Each outlet on a power strip has an indicator LED, but the LED sits on a circuit board deep inside. We need something to bring its light to the front face.

From the front face, going back: the steel sheet is 1.2 mm thick with a 2.4 mm hole, and the board's surface is at 36.2 mm. The LED is centred under the hole and is less than 1.5 mm high. The edge of the outlet's flange passes 2.5 mm from the hole's centre.

It goes in from the front before the board is fitted and must stay put without glue or a second piece. Nothing may press on the LED. Indoors, up to 45 °C, 96,000 a year.

Clear polycarbonate, moulded in one piece and parted under the head, carries the light. The shank is 2.1 mm in diameter, so it slips through the 2.4 mm hole, and it tapers to 1.6 mm at the far end for release from the mould.

It ends 34.2 mm behind the face, 2 mm above the board, so it clears the LED by at least 0.5 mm.

Six crush ribs just under the head hold it. They are 0.4 mm wide and stand 0.1 mm into the hole's edge all round, so they yield instead of demanding a close fit. They keep full height for 2 mm, past the sheet, then slope away into the shank over the next 1.1 mm to start the pipe easily.

The head is 3.2 mm across and 0.6 mm high. It stops the pipe at the right depth and passes beside the outlet's flange.

The part in CadQuery (millimetres):

```python
"""Light pipe. It ends 2 over the board, clear of its LED, and holds in its hole by crush ribs."""

import cadquery as cq

SHEET = 1.2
RIB, CRUSH = 0.4, 0.1  # width of crush ribs, and how far they stand into what they grip
PIPE_HOLE = 2.4
RELAY_DEPTH = SHEET + 35
board_depth = RELAY_DEPTH

shank, rib, end = PIPE_HOLE / 2 - 0.15, PIPE_HOLE / 2 + CRUSH, 2 - board_depth
pipe = (
    cq.Workplane("XZ")
    .polyline([(0, end), (shank - 0.25, end), (shank, 0), (1.6, 0), (1.5, 0.6), (0, 0.6)])
    .close()
    .revolve(360, (0, 0, 0), (0, 1, 0))
)
ribs = (
    cq.Workplane("XZ")
    .polyline([(-rib, 0), (-rib, -2), (-0.8, -4), (0.8, -4), (rib, -2), (rib, 0)])
    .close()
    .extrude(RIB / 2, both=True)
)
for angle in (0, 60, 120):
    pipe = pipe.union(ribs.rotate((0, 0, 0), (0, 0, 1), angle))

result = pipe
```
